Frost melts off a refrigerator's cooling coil each time the compressor rests. This piece catches the water and leads it to a hose. It stands on a flat steel step. Positions: from the chamber's centreline, forward from its rear wall, up from the step.
- Coil: 177 to each side, 4 to 76 forward, 115 up. Cold pipework continues to 229 right.
- Room: a panel 79 forward, side walls 264 out, rails from 28 up.
- Drain hose: 12 bore, on the centreline, 64 forward, its end 2 below the step's surface.
- A pair of pipes, 8.4 across together, passes down through the step 228 right, 16 forward. Its 20 mm insulation ends 27 up and drips; no water may follow the pipes down.
- 0 to 25 °C, water only. 3,000 a year.

Everything above drips, so the trough nearly fills the bay: 487 × 76 mm at the rim. With 2 mm walls it is 72 mm wide inside, just the depth of the coil. That leaves no margin: a drop off the coil's front or rear face lands on the rim's 2 mm top, and from a flat one it could run off outside. So the rim's top slopes inward, its inner edge 1.5 mm lower than its outer one. Only the outermost 0.2 mm is flat, which spares the rim a sharp edge.

Polypropylene sheds water and takes any melt. It is injection-moulded, parting at the rim, with walls drafted 2°.

The floor falls 8 mm from each end to the middle, nearly 2°, so water does not stand and freeze. A spout there starts 12.9 mm across and plugs into the 12 mm hose, which stretches to seal. Its own bore is about 9 mm.

The pipes pass through a standpipe that rises to the rim, 14.8 mm outside. The 20 mm insulation ends on top and overhangs it, so drips fall outside the pipe and into the trough. Two cross ribs, 150 mm either side of centre, stand on the step and keep the floor's lowest line 1 mm clear.

The part in build123d (millimetres):

```python
"""Trough. Its origin is on the chamber's centreline at the rim, 27 up from the step and 40 forward from the rear wall; y points to the rear.
STEP_Z, COIL_Y, DROP and DRAIN are places in the whole refrigerator."""

from build123d import *

Z = Vector(0, 0, 1)
CUT = Mode.SUBTRACT
STEP_Z = 225
COIL_Y = 472
DROP = Vector(229, 496, 92)
CAPILLARY_D = 2
DRAIN, TROUGH, HOSE = (0, 448), (487, 76, 26), (16, 12, 178)  # the hose's outside, bore and length
TROUGH_FALL, TROUGH_Z = 8, STEP_Z + TROUGH[2] + 1
LAGGING_AT = Vector(DROP.X - CAPILLARY_D / 2, DROP.Y, TROUGH_Z)


def post(d, low, high, places=((0, 0),), taper=0, mode=Mode.ADD):
    """Cylinders along z, d across at the level low and narrowing by the taper toward high."""
    with BuildSketch(Plane.XY.offset(low)) as rounds, Locations(*places):
        Circle(d / 2)
    extrude(rounds.sketch, high - low, taper=taper, mode=mode) if high > low else extrude(rounds.sketch, low - high, dir=-Z, taper=taper, mode=mode)


def prism(plane, outline, start, end, mode=Mode.ADD):
    """A polygon on a principal plane, extruded between two levels of the third axis."""
    axis = Vector(*map(abs, plane.z_dir))
    with BuildSketch(Plane(axis * start, plane.x_dir, plane.z_dir)) as section:
        Polygon(*outline, align=None)
    extrude(section.sketch, end - start, dir=axis, mode=mode)


def basin(size, wall=0, fall=0):
    """A drafted basin that hangs from z = 0, less a wall; its floor falls toward x = 0."""
    length, width, depth = size
    with BuildPart() as body:
        with BuildSketch():
            RectangleRounded(length - 2 * wall, width - 2 * wall, 8 - wall)
        extrude(amount=depth - wall, dir=-Z, taper=2)
        if fall:
            prism(Plane.XZ, [(-length / 2, 0), (-length / 2, wall + fall - depth), (0, wall - depth), (length / 2, wall + fall - depth), (length / 2, 0)], -width, width, Mode.INTERSECT)
    return body.part


spout, standpipe = [(DRAIN[0], DRAIN[1] - COIL_Y)], [(LAGGING_AT.X, LAGGING_AT.Y - COIL_Y)]
with BuildPart() as trough:
    add(basin(TROUGH, 0, TROUGH_FALL))
    with BuildSketch(Plane.XY.offset(-15)), GridLocations(300, 0, 2, 1):
        Rectangle(1.8, 56)
    extrude(amount=TROUGH_Z - STEP_Z - 15, dir=-Z, taper=1)  # feet
    post(HOSE[1] + 0.9, 1 - TROUGH[2], -18 - TROUGH[2], spout, taper=0.5)
    add(basin(TROUGH, 2, TROUGH_FALL), mode=CUT)
    with BuildSketch():
        RectangleRounded(TROUGH[0] - 0.4, TROUGH[1] - 0.4, 7.8)
    extrude(amount=2, dir=-Z, taper=51, mode=CUT)  # the rim's top slopes inward and meets the inner wall 1.5 down, so that drops on it run in
    post(9.2, 3 - TROUGH[2], -18 - TROUGH[2], spout, taper=0.5, mode=CUT)
    post(14.8, TROUGH_FALL + 1 - TROUGH[2], 0, standpipe, taper=0.5)  # the suction line passes here, and its lagging sheds into the trough
    post(10.8, 0, -TROUGH[2], standpipe, taper=0.5, mode=CUT)

result = trough.part
```
